- The back, floor and roof of a sealed computer box on a farm robot. 100 a year.
- Datum: middle of the floor, its underside z = 0, y to the rear, in mm.
- A front plate 179.9 × 205 × 1.5 closes it at y −75. Side frames, 150 × 205, close it at x ±90 and take lids. All three are aluminium and join it watertight.
- Stands on rubber mounts with M5 threads at x ±70, y ±55.
- Computer on the back: M4 at x ±50, z 84.5 and 159.5; its lower edge is at z 72.
- Terminal block on the floor: M4 at x 0, y −8 and 28.
- Under the roof: a converter, M4 at x −45, y −60 and 0; a network switch, M4 at x 35, y −56 and 4.
- Seven M16 cable glands leave rearward.
- About 33 W of heat inside; no vents. Up to 40 °C, hosed down.

Without vents, the walls have to shed the heat, so the box is aluminium and the units screw straight onto it. The closed box has about 0.19 m² of surface. At 8 W/m²K, 33 W warms it by some 22 K, to be tested on a hot day. A plastic box would keep the heat in.

Back, floor and roof are one 1.52 mm sheet with two bends. That leaves no seam along the back's top and bottom edges, and the front and sides stay open for welding. 5052 bends and welds well. Floor and roof stop 1.5 mm short of y −75, so that the front plate lies against their edges for the weld.

Five glands sit in a row at z 50 and two at z 22, all below the computer, where their nuts have room inside. The units' holes are plain 4.5 mm clearance holes, and their screws go in with sealant. The mounts' four 5.5 mm holes go through the floor too, so their M5 screws also get sealant, under the heads. The case is powder-coated once it is welded.

The model, in FreeCAD:

```python
"""Control case."""

import FreeCAD as App
import Part
from FreeCAD import Vector

SKIN = 1.52
FOAM_GAP = 2
CONTROL_W = 190
CONTROL_L = 150
CONTROL_H = 205
Y = Vector(0, 1, 0)
Z = Vector(0, 0, 1)
SIDES = (1, -1)
CLEAR = {3: 3.4, 4: 4.5, 5: 5.5, 6: 6.6, 8: 9, 10: 11}


def corners(w, h, x=0, y=0):
    return [(x + i * w / 2, y + j * h / 2) for i, j in ((1, 1), (-1, 1), (-1, -1), (1, -1))]


def xy(z, points):
    return [Vector(p[0], p[1], z) for p in points]


def xz(y, points):
    return [Vector(p[0], y, p[1]) for p in points]


def holes(points, d, along):
    """Cutters through one skin, which lies from each point along the given direction."""
    return [Part.makeCylinder(d / 2, 3 * SKIN, p - along * SKIN, along) for p in points]


def rounded_box(w, l, h, corner, r):
    """A box with its two back edges rounded."""
    box = Part.makeBox(w, l, h, corner)
    back = corner.y + l
    edges = [e for e in box.Edges if abs(e.CenterOfMass.y - back) < 1e-6 and e.BoundBox.XLength > w / 2]
    return box.makeFillet(r, edges)


UNIT_PITCH = {"Servo driver": 110, "Chassis controller": 80, "Contactor": 50, "Fuse box": 60, "Converter": 60, "Network switch": 60, "Terminal block": 36}
UNIT_HOLES = {name: [(0, k * pitch / 2) for k in SIDES] for name, pitch in UNIT_PITCH.items()}
GLAND_HOLE = 16.3
MOUNTS = corners(140, 110)
CASE_X = CONTROL_W / 2 - 2 * SKIN - FOAM_GAP
CASE_Y = CONTROL_L / 2
COMPUTER_Z, COMPUTER_SCREWS = 122, corners(100, 75)  # on the back
ROOF_UNITS, TERMINALS_AT = {"Converter": (-45, -30), "Network switch": (35, -26)}, (0, 10)  # their screws go in with sealant
CASE_GLANDS = [(x, 50) for x in (-60, -30, 0, 30, 60)] + [(-62, 22), (62, 22)]
BACK_SCREWS = [(u, v + COMPUTER_Z) for u, v in COMPUTER_SCREWS]
ROOF_SCREWS = [(x + u, y + v) for name, (x, y) in ROOF_UNITS.items() for u, v in UNIT_HOLES[name]]
TERMINAL_SCREWS = [(TERMINALS_AT[0] + u, TERMINALS_AT[1] + v) for u, v in UNIT_HOLES["Terminal block"]]


def control_case():
    """Front and frames are welded to it all round; it carries the units and sheds their heat."""
    x, y, h = CASE_X, CASE_Y, CONTROL_H
    # bent with an inside radius of one thickness
    outside = rounded_box(2 * x, 2 * y - SKIN, h, Vector(-x, SKIN - y, 0), 2 * SKIN)
    inside = rounded_box(2 * x + 2, 2 * y - SKIN, h - 2 * SKIN, Vector(-x - 1, -y, SKIN), SKIN)
    cutters = holes(xz(y, CASE_GLANDS), GLAND_HOLE, -Y) + holes(xz(y, BACK_SCREWS), CLEAR[4], -Y)
    cutters += holes(xy(0, MOUNTS), CLEAR[5], Z) + holes(xy(0, TERMINAL_SCREWS), CLEAR[4], Z)
    cutters += holes(xy(h, ROOF_SCREWS), CLEAR[4], -Z)
    return outside.cut(inside).cut(Part.makeCompound(cutters))


result = control_case()
Part.show(result)
```
